Front wheels of an off-road vehicle throw mud at its cameras and lids. Design the guard's sheet. Datum: the wheel's centre; angles count from straight behind, up over the top.

- The tyre is 635 mm across and 180 mm wide, with deep lugs.
- The guard hangs on the wheel carrier, so it steers and bounces with the wheel.
- A bracket offers two seats, at 62° and 122°, on a radius of 346.2 mm, each with two M6 bolts 45 mm to either side of the wheel's middle.
- Two 10 mm tubes will be welded along the outside of its long edges and carry the bending.
- It must cover the wheel from behind to well past the top.
- Stones, branches and boots; 300 a year.

The tubes carry the bending, so the sheet only has to stop mud and survive kicks. I take 1.5 mm mild steel: it dents rather than cracks, and welds easily to steel tubes.

It is laser-cut flat with its four 6.6 mm holes, flared on the brake at the front end, then rolled to an outer radius of 348 mm. The inside is 29 mm clear of the tyre. Because the guard moves with the wheel, that gap only has to pass mud, not suspension travel.

The arc runs from 2° to 132°, from level with the axle behind to 42° past the top. At its front end a 22 mm lip turns 35° away from the tyre. It stiffens that free edge, which has no tube.

The sheet is 160 mm wide, so 10 mm of tyre on each side stays uncovered and some mud gets past.

CAD program (build123d, mm):

```python
"""Mudguard."""

import math
from build123d import *

GUARD_R = 348
GUARD_W = 160
GUARD_T = 1.5
GUARD_ARC = (2, 132)
GUARD_TABS = (62, 122)
GUARD_BOLT_Y = (-45, 45)
GUARD_LIP, GUARD_FLARE = (5, 22), 35  # the flats before and after the bend at the front end, and its angle
SKIN = 2
Y = Vector(0, 1, 0)
CLEAR = {3: 3.4, 4: 4.5, 5: 5.5, 6: 6.6, 8: 9, 10: 11, 12: 13}  # clearance holes


def polar(r, angle):
    return r * math.cos(math.radians(angle)), r * math.sin(math.radians(angle))


def sides(corners):
    return list(zip(corners, [*corners[1:], corners[0]]))


def normal_of(corners):
    return sum((Vector(a).cross(Vector(b)) for a, b in sides(corners)), Vector()).normalized()


def plane_of(facet, out):
    corners, n = [Vector(p) for p in facet], normal_of(facet)
    return Plane(sum(corners, Vector()) / len(corners), z_dir=n if n.dot(Vector(out)) > 0 else -n)


def on(plane, point, along):
    """Where the line through a point meets a plane."""
    return Vector(point) + along * ((plane.origin - Vector(point)).dot(plane.z_dir) / along.dot(plane.z_dir))


def runs_along(a, b, corners):
    """1 or -1 if a side of the facet lies on a-b, the same way or against it."""
    for p, q in sides(corners):
        (c, d), (e, f) = sorted(((a, b), (p, q)), key=lambda s: -(s[1] - s[0]).length)
        way = (d - c).normalized()
        lo, hi = sorted((v - c).dot(way) for v in (e, f))
        if all((v - c).cross(way).length < 1 for v in (e, f)) and min(hi, (d - c).length) - max(lo, 0) > 3:
            return 1 if (b - a).dot(q - p) > 0 else -1
    return 0


def folded(facets, out, t=SKIN, others=(), lift=0, r=None, gap=0):
    """Sheet of thickness t behind flat facets; out is the side that the first one faces, lift moves them all outward.
    Each facet is bent, at radius r, from the first earlier one that it adjoins. Where other facets meet,
    the inner edges touch and leave a groove for the corner weld."""
    r = r or t
    facets, others = [[Vector(p) for p in f] for f in facets], [[Vector(p) for p in f] for f in others]
    facets[0] = facets[0][::1 if normal_of(facets[0]).dot(Vector(out)) > 0 else -1]
    bends = {}
    for k in range(1, len(facets)):
        j, way = next((j, w) for j in range(k) for a, b in sides(facets[j]) if (w := runs_along(a, b, facets[k])))
        facets[k], bends[j, k] = facets[k][::-way], []
    solids, every = [], facets + others
    for k, corners in enumerate(facets):
        n = normal_of(corners)
        own, lines = plane_of(corners, n).offset(lift), []
        for a, b in sides(corners):
            j, sense = next(((j, w) for j, f in enumerate(every) if j != k and (w := runs_along(a, b, f))), (None, 0))
            a, b, turn = on(own, a, n), on(own, b, n), 0
            bend = bends.get((k, j), bends.get((j, k)))
            if sense:
                m = normal_of(every[j]) * -sense
                turn = math.atan2(n.cross(m).dot((b - a).normalized()), n.dot(m))
                if abs(turn) > 0.1:
                    a, b = (on(plane_of(every[j], m).offset(lift), p, (b - a).cross(n)) for p in (a, b))
            back = ((r if bend is not None else 0) + t * (turn > 0)) * math.tan(abs(turn) / 2)
            if sense and bend is None:
                back += 0.2 if j < len(facets) else gap  # two flanges of one piece leave a slit
            way = (b - a).normalized()
            lines.append((a - way.cross(n) * back, b - way.cross(n) * back, way, bend, turn))
        ends = []
        for (_, b, u, *_), (c, _, v, *_) in sides(lines):
            straight = u.cross(v).length < 0.02
            ends.append((b, c) if straight else (b + u * ((c - b).cross(v).dot(n) / u.cross(v).dot(n)),) * 2)
        for i, (_, _, way, bend, turn) in enumerate(lines):
            if bend is not None:
                bend.append((ends[i - 1][1], ends[i][0], way, n, turn))
        outline = [p for b, c in ends for p in ((b, c) if (b - c).length > 1e-3 else (b,))]
        solids.append(Solid.extrude(Face(Wire.make_polygon(outline)), n * -t))
    for (a, b, way, n, turn), (c, d, *_) in bends.values():
        a, b = a + way * max((d - a).dot(way), 0), b + way * min((c - b).dot(way), 0)
        edge = Face(Wire.make_polygon([a, b, b - n * t, a - n * t]))
        solids.append(Solid.revolve(edge, abs(math.degrees(turn)), Axis(a - n * (r + t), way) if turn > 0 else Axis(a + n * r, -way)))
    return solids[0].fuse(*solids[1:], tol=1e-4).clean() if len(solids) > 1 else solids[0]


def bar(a, b, d):
    a, b = Vector(a), Vector(b)
    return Solid.make_cylinder(d / 2, (b - a).length, Plane(a, z_dir=b - a))


def holes(d, points, way, depth=12):
    """Cutters for holes that reach depth to each side of their points."""
    way = Vector(way).normalized() * depth
    return [bar(Vector(p) - way, Vector(p) + way, d) for p in points]


def guard_point(r, angle, y=0):
    """In the wheel's plane: the axle is y, and angles count from the rear over the top."""
    x, z = polar(r, angle)
    return Vector(x, y, z)


def guard_holes():
    return [h for a in GUARD_TABS for h in holes(CLEAR[6], [guard_point(GUARD_R, a, y) for y in GUARD_BOLT_Y], guard_point(1, a), 8)]


a0, a1 = GUARD_ARC
knee = guard_point(GUARD_R, a1) + guard_point(GUARD_LIP[0], a1 + 90)
line, half = [guard_point(GUARD_R, a1), knee, knee + guard_point(GUARD_LIP[1], a1 + 90 - GUARD_FLARE)], Y * (GUARD_W / 2)
with BuildPart() as p:
    with BuildSketch(Plane.XY.rotated((0, -a0, 0))):
        with Locations((GUARD_R - GUARD_T / 2, 0)):
            Rectangle(GUARD_T, GUARD_W)
    revolve(axis=Axis((0, 0, 0), -Y), revolution_arc=a1 - a0)
    add(folded([[a - half, a + half, b + half, b - half] for a, b in zip(line, line[1:])], guard_point(1, a1), GUARD_T))
    add(guard_holes(), mode=Mode.SUBTRACT)

result = p.part
```
